- Toothed ring of a micrometer's torque-limiting ratchet. Two work face to face: they slip with a click one way and drive solidly the other. Seen from the knob's outer end, the knob slips clockwise, which closes the micrometer, and drives counterclockwise. 6,000 a year.
- Datum: the plane in which the two mesh; each has 2.3 mm from there to its back.
- One is held fast in a knob, in a 7.0 mm bore 1.5 mm deep; a 3.1 mm journal turns inside it.
- The other slides in a 7.2 mm bore, on a 4.5 mm stem with flats 3.2 mm apart that drive it. It can move back 1.5 mm.
- A spring with 6 mm outside diameter pushes on the sliding ring's back: 2.3 N at rest, rising 1.25 N/mm.
- Slip torque: about 4 N·mm, greased.
- Thousands of clicks; the teeth must not round off.

Both places can take one shape, so one die set serves all 6,000. The ring is pressed from steel powder, sintered and hardened for wear.

The outside is 7.03 mm: a press fit in the 7.0 mm bore, yet free in the 7.2 mm one. The hole is 4.6 mm with flats 3.3 mm apart. It slides on the stem and simply clears the journal in the knob.

Ten saw teeth have 18° ramps and steep flanks. All their surfaces aim at the ring's centre, so a second ring turned over meshes with the first along the whole tooth. At the rim the teeth are about 0.7 mm high, well inside the 1.5 mm of travel. The lift takes the spring to about 3.1 N, which on these ramps slips near 4 N·mm. The flanks lean slightly, so the punch can withdraw.

The model, in FreeCAD:

```python
"""Ratchet ring. Its back is at z = 0 and the plane in which two rings mesh at z = RING_T; seen from the toothed side, the ramps rise clockwise."""

from math import cos, pi, radians, sin, tan

import FreeCAD as App
import Part
from FreeCAD import Vector

PRESS = 0.03
RING_D, RING_T, RING_HOLE, RING_FLATS, TEETH, RAMP_ANGLE, RAMP_SHARE = 7, 2.3, 4.6, 3.3, 10, 18, 0.96


def double_d(d, flats, height):
    section = Part.makeBox(flats, 2 * d, height, Vector(-flats / 2, -d, 0))
    return Part.makeCylinder(d / 2, height).common(section)


def above_teeth():
    """The room over a ring's saw teeth. Ramps and flanks all aim at the ring's centre, so that the same ring, turned over, meshes with it."""
    ramp, centre, top = RAMP_SHARE * pi / TEETH, Vector(0, 0, RING_T), Vector(0, 0, 10 * RING_T)
    corners = [
        Vector(
            RING_D * cos(2 * pi * k / TEETH + a),
            RING_D * sin(2 * pi * k / TEETH + a),
            RING_T - RING_D * sin(a) * tan(radians(RAMP_ANGLE)),
        )
        for k in range(TEETH)
        for a in (-ramp, ramp)
    ]
    faces = [
        Part.Face(Part.makePolygon([tip, corners[k - 1], corners[k], tip]))
        for k in range(2 * TEETH)
        for tip in (centre, top)
    ]
    skin = Part.makeCompound(faces)
    skin.sewShape()
    return Part.makeSolid(skin.Shells[0])


d = RING_D + PRESS

result = (
    Part.makeCylinder(d / 2, RING_T + 1)
    .cut(double_d(RING_HOLE, RING_FLATS, RING_T + 1))
    .cut(above_teeth())
)
Part.show(result)
```
